Stacked into a core 86 mm long, these sheets carry the magnets of a six-pole servo motor, lead the flux from pole to pole and pass 20 N m to the shaft at up to 3,000 rpm. The shaft seat is 30.04 mm in diameter, with a key 8 mm wide and 80 mm long whose top lies 18 mm from the axis, and the glued magnets are arcs 45° wide with an inside diameter of 54.5 mm. One core takes 172 sheets, which makes 516,000 a year.

At half a million a year the sheet belongs in a progressive die: pilots and keyway first, then the bore, then the blank. The steel is M400-50A, 0.5 mm thick, whose insulated sheets hold down the eddy currents that the stator's teeth stir up.

The outside is 54.5 mm to match the magnets. The ring is 12.25 mm deep. Half a magnet is 27.25 × 0.393 = 10.7 mm wide, so the iron runs below the magnets' own flux density, and about 1.2 times it at the keyway, where 8.95 mm is left. No further holes are cut.

The bore is 30 mm, for 0.04 mm of grip on the shaft. The keyway is 8.1 mm wide and ends 18.3 mm from the axis, clear of the key's top. At peak the key carries 20 / 0.0165 = 1,210 N, about 6 MPa on the sheets' edges, so the drive doesn't depend on the press fit.

The model, in build123d:

```python
"""Rotor lamination."""

from build123d import *

STATOR_BORE = 62
SHEET_T = 0.5
AIR_GAP = 0.75
MAGNET_T = 3
MAGNET_D = STATOR_BORE - 2 * AIR_GAP
CORE_D = MAGNET_D - 2 * MAGNET_T
CORE_BORE = 30
CORE_KEY = (8, 7, 80, 4, 3.3)
KEY_PLAY, KEY_EDGE = 0.1, 0.3

with BuildPart() as sheet:
    with BuildSketch():
        Circle(CORE_D / 2)
        Circle(CORE_BORE / 2, mode=Mode.SUBTRACT)
        RectangleRounded(CORE_KEY[0] + KEY_PLAY, CORE_BORE / 2 + CORE_KEY[4], KEY_EDGE, align=(Align.CENTER, Align.MIN), mode=Mode.SUBTRACT)
    extrude(amount=SHEET_T)

result = sheet.part
```
